A sprayer drone needs a 25 L tank for farm chemicals that one person lifts in and out by hand, 2,000 a year. From its centre line (x sideways, y aft) and the ground (z), it passes an opening of x = ±119, y = -107 to 98, and rests on pads at (±171, 0), z = 591; above them, folded arms limit it to x = ±215, the battery starts at y = 109.5 and the aircraft may be 950 mm high. Two guides 67 mm wide with 45 degree flanks stand at y = ±89 from z = 238 to 324, a 22 mm outlet coupling meets the underside on the centre line at z = 245, a filler neck needs a 126 mm hole, and latch arms 16 wide and 4 thick swing in at x = ±112, z = 612, reaching forward to y = 92.

HDPE resists the chemicals and welds to a neck and an outlet of the same plastic. Rotational moulding makes the closed hollow in one piece, with a cheap mould for 2,000 a year and an even 3 mm wall.

The tank must pass the opening and yet rest on pads outside it, so it is T-shaped. A leg 230 x 194 mm goes down through the frames, and a head 376 x 203 mm sits on the pads by its shoulders. I estimate 25 to 26 L, to be checked by filling.

A leg 236 mm wide would have only 1 mm a side in the opening, and a full tank could stick there. Rotational moulding holds polyethylene to about 1%, here 1.2 mm a side, and the liquid bows the leg's 3 mm walls out by some 2 mm more, so about 2.2 mm a side would be missing. The leg is therefore 230 mm wide, which gives 4 mm a side.

Fore and aft about 3 mm are needed too. The leg's back at y = 94 and the head's front at y = -103 have 4 mm each, and the flutes at y = ±86 have 3 mm. The leg's front steps back to y = -100, so that the head keeps a rounded lower edge there. The guides centre the tank to about 3 mm, which the coupling's flared mouth takes up. Compared with 1 mm of play all this costs about 0.9 L, so the head's top, with handle and filler, is 13 mm higher: over some 700 cm² that wins 0.9 L back.

Flutes down the front and back fit over the guides with 3 mm of play. Slots in the back take the latch arms; they go 6 mm deeper than the arms reach and are wider on the side from which these swing in, because the tank can sit up to 4 mm off its place. Notches 10 mm deep stiffen the leg's corners.

The handle is moulded in as a ridge up to z = 841, with a 138 x 32 mm opening for the hand. The filler boss runs into the ridge's end and leans 25 degrees outward, so that neck and cap clear the handle. Main edges are rounded to 8 mm so that powder fills them.

The model, in build123d:

```python
"""Tank."""

import functools
import itertools
import math
from build123d import *

BAY_Y = 110  # the frames' faces toward the tank
LATCH_Z = 612
TANK_WALL, TANK_EDGE, GRIP_EDGE, TANK_FLOOR, TANK_SHOULDER, TANK_HALF = 3, 8, 6, 245, 591, 115  # the leg has 4 mm a side in the opening, for moulding error and bulge
TANK_FRONT, TANK_BACK = -103, 94  # of the head and of the leg
TANK_LEG = [((1, 0, 0), (TANK_HALF, 0, 0)), ((0, -1, 0), (0, -100, 0)), ((0, 1, 0), (0, TANK_BACK, 0)), ((22, -50, 0), (67, -100, 0)), ((1, 1, 0), (TANK_HALF, 79, 0)), ((0, 0, -1), (0, 0, TANK_FLOOR)), ((1, 0, -6), (40, 0, TANK_FLOOR)), ((0, 0, 1), (0, 0, 700))]
TANK_HEAD = [((1, 0, 0), (188, 0, 0)), ((0, -1, 0), (0, TANK_FRONT, 0)), ((0, 1, 0), (0, 100, 0)), ((1, -1, 0), (188, -84, 0)), ((3, 2, 0), (188, 45, 0)), ((0, 0, -1), (0, 0, TANK_SHOULDER)), ((0, 0, 1), (0, 0, 788)), ((1, 0, 4), (100, 0, 788))]
TANK_RIDGE = [((0, 0, 1), (0, 0, 841)), ((0, -2, 1), (0, -17, 841)), ((0, 2, 1), (0, 17, 841)), ((-3, 0, 2), (-130, 0, 841)), ((3, 0, 2), (44, 0, 841)), ((0, 0, -1), (0, 0, 748))]
GRIP_AT, GRIP_SIZE = (-39, 798), (138, 32)
TANK_PANEL = [((0, 1, 0), (0, -95, 0)), ((1, 1, 0), (141, -95, 0)), ((0, 1, 1), (0, -95, 730)), ((0, 1, -1), (0, -95, 640))]
FLUTE_Y, FLUTE_HALF = 86, 34  # the flutes run out at the bottom, where they slide over the guides
TANK_FLUTE = [((0, 1, 0), (0, -FLUTE_Y, 0)), ((1, 1, 0), (FLUTE_HALF, -FLUTE_Y, 0)), ((0, 1, 1), (0, -FLUTE_Y, 554))]
FLUTE_LEAD = [((0, 1, 1), (0, -FLUTE_Y, TANK_FLOOR + 6)), ((1, 1, 1), (FLUTE_HALF, -FLUTE_Y, TANK_FLOOR + 6))]
TANK_GROOVE = [((-3, 5, 0), (100, -82, 0)), ((0, 1, 0), (100, -82, 0)), ((-2, 5, 5), (100, -82, 555)), ((-2, 5, -5), (100, -82, 275))]  # down each front corner
LATCH_SLOT = [((0, -1, 0), (0, 86, 0)), ((0, -1, -30), (0, 86, LATCH_Z - 1)), ((0, -1, 4), (0, 86, LATCH_Z + 7)), ((-4, -1, 0), (101, 86, 0)), ((4, -1, 0), (140, 86, 0)), ((0, 1, 0), (0, BAY_Y, 0))]  # with room for the tank's play
TANK_NOTCHES, NOTCH_DEPTH, NOTCH_Y = [(305, 395), (440, 560)], 10, 58
TANK_HAUNCH = [((1, 0, -1), (TANK_HALF, 0, 585)), ((0, -1, 0), (0, -91, 0)), ((0, 1, 0), (0, 87, 0)), ((22, -50, -54), (67, -100, 585)), ((1, 1, -1.4), (TANK_HALF, 79, 585)), ((0, 0, 1), (0, 0, 598)), ((0, 0, -1), (0, 0, 578))]  # under the shoulder
FILLER_AT, FILLER_TILT, FILLER_BOSS, FILLER_HOLE = (119, 0, 798), 25, 146, 126
OUTLET_D = 22
LOW = (Align.CENTER, Align.CENTER, Align.MIN)
HIGH = (Align.CENTER, Align.CENTER, Align.MAX)


def tan(degrees):
    return math.tan(math.radians(degrees))


def peg(d, a, b, draft=0):
    """A round of diameter d at a, drawn to b and narrowing by the draft."""
    run = Vector(b) - Vector(a)
    base = Plane(Vector(a), z_dir=run)
    return Solid.make_cone(d / 2, d / 2 - run.length * tan(draft), run.length, base) if draft else Solid.make_cylinder(d / 2, run.length, base)


def faceted(facets, wall=0, floor=None, edge=0, mirrored=True):
    """A convex block bounded by facets, each moved in by wall; edge rounds it."""
    with BuildPart() as block:
        with Locations((0, 0, floor or 0)):
            Box(1000, 1000, 1000, align=LOW)
        for way, point in facets:
            for side in (1, -1) if mirrored and way[0] else (1,):
                normal = Vector(side * way[0], *way[1:]).normalized()
                split(bisect_by=Plane(Vector(side * point[0], *point[1:]) - normal * wall, z_dir=normal), keep=Keep.BOTTOM)
        if edge:
            fillet(block.edges(), edge - wall)
    return block.part


FILLER = Location(FILLER_AT, (0, FILLER_TILT, 0))


def is_crease(solid, edge):
    """An inside corner whose faces meet at more than 50 degrees."""
    at = edge.position_at(0.5)
    a, *_, b = [face.normal_at(at) for face in solid.faces() if any(edge.is_same(side) for side in face.edges())] * 2
    return a.get_angle(b) > 50 and solid.is_inside(at + (a - b).normalized() * 0.2)


@functools.cache
def tank_block(wall=0):
    """The outside of the tank, or with wall the room in it."""
    with BuildPart() as opening:  # the hand goes through here
        with BuildSketch(Plane.XZ):
            with Locations(GRIP_AT):
                SlotOverall(*(size + 2 * wall for size in GRIP_SIZE))
        extrude(amount=BAY_Y, both=True)
    with BuildPart() as handle:
        add(faceted(TANK_RIDGE, wall, edge=TANK_EDGE, mirrored=False))
        add(opening.part, mode=Mode.SUBTRACT)
        fillet(handle.edges(Select.NEW), GRIP_EDGE - wall)
    with BuildPart() as tank:
        add([faceted(TANK_LEG, wall, edge=TANK_EDGE), faceted(TANK_HEAD, wall, edge=TANK_EDGE), faceted(TANK_HAUNCH, wall)])
        flute = faceted(TANK_FLUTE, -wall) + faceted(FLUTE_LEAD, -wall)
        slot, groove = faceted(LATCH_SLOT, -wall, edge=1, mirrored=False), faceted(TANK_GROOVE, -wall, mirrored=False)
        add([opening.part, faceted(TANK_PANEL, -wall), flute, flute.mirror(Plane.XZ)], mode=Mode.SUBTRACT)
        add([slot, slot.mirror(Plane.YZ), groove, groove.mirror(Plane.YZ)], mode=Mode.SUBTRACT)
        add(handle.part)
        for sx, sy, (low, high) in itertools.product((1, -1), (1, -1), TANK_NOTCHES):  # stiffening notches in the corners
            floor = sx * (TANK_HALF - NOTCH_DEPTH)
            flanks = [((-sx, 0, 0), (floor, 0, 0)), ((-sx, -sy, 0), (floor, sy * NOTCH_Y, 0)), ((-sx, 0, 1), (floor, 0, high)), ((-sx, 0, -1), (floor, 0, low)), ((sx, 0, 0), (sx * (TANK_HALF + 2), 0, 0))]
            add(faceted(flanks, -wall, mirrored=False), mode=Mode.SUBTRACT)
        with BuildPart(mode=Mode.PRIVATE) as boss:
            with Locations((0, 0, -wall)):
                Cylinder(FILLER_BOSS / 2 - wall, 56, align=HIGH)
            fillet(boss.edges().group_by(Axis.Z)[-1], 5 - wall)
        add(boss.part.moved(FILLER))
        if wall:  # an even wall rounds the room off behind the front shoulder and the filler's boss; the back shoulder is too narrow for it
            fillet([edge for edge in tank.edges().filter_by_position(Axis.Z, TANK_SHOULDER - 6, TANK_SHOULDER + 6).filter_by_position(Axis.Y, TANK_FRONT, 0) if is_crease(tank.part, edge)], wall)
            fillet([edge for edge in tank.edges().filter_by_position(Axis.Z, 763, 833).filter_by_position(Axis.X, 45, 190) if is_crease(tank.part, edge)], wall - 0.8)
    return tank.part


with BuildPart() as tank:
    add(tank_block())
    add(tank_block(TANK_WALL), mode=Mode.SUBTRACT)
    add(peg(FILLER_HOLE, (0, 0, 1), (0, 0, -TANK_WALL - 1)).moved(FILLER), mode=Mode.SUBTRACT)
    add(peg(OUTLET_D, (0, 0, TANK_FLOOR - 1), (0, 0, TANK_FLOOR + TANK_WALL + 1)), mode=Mode.SUBTRACT)

result = tank.part
```
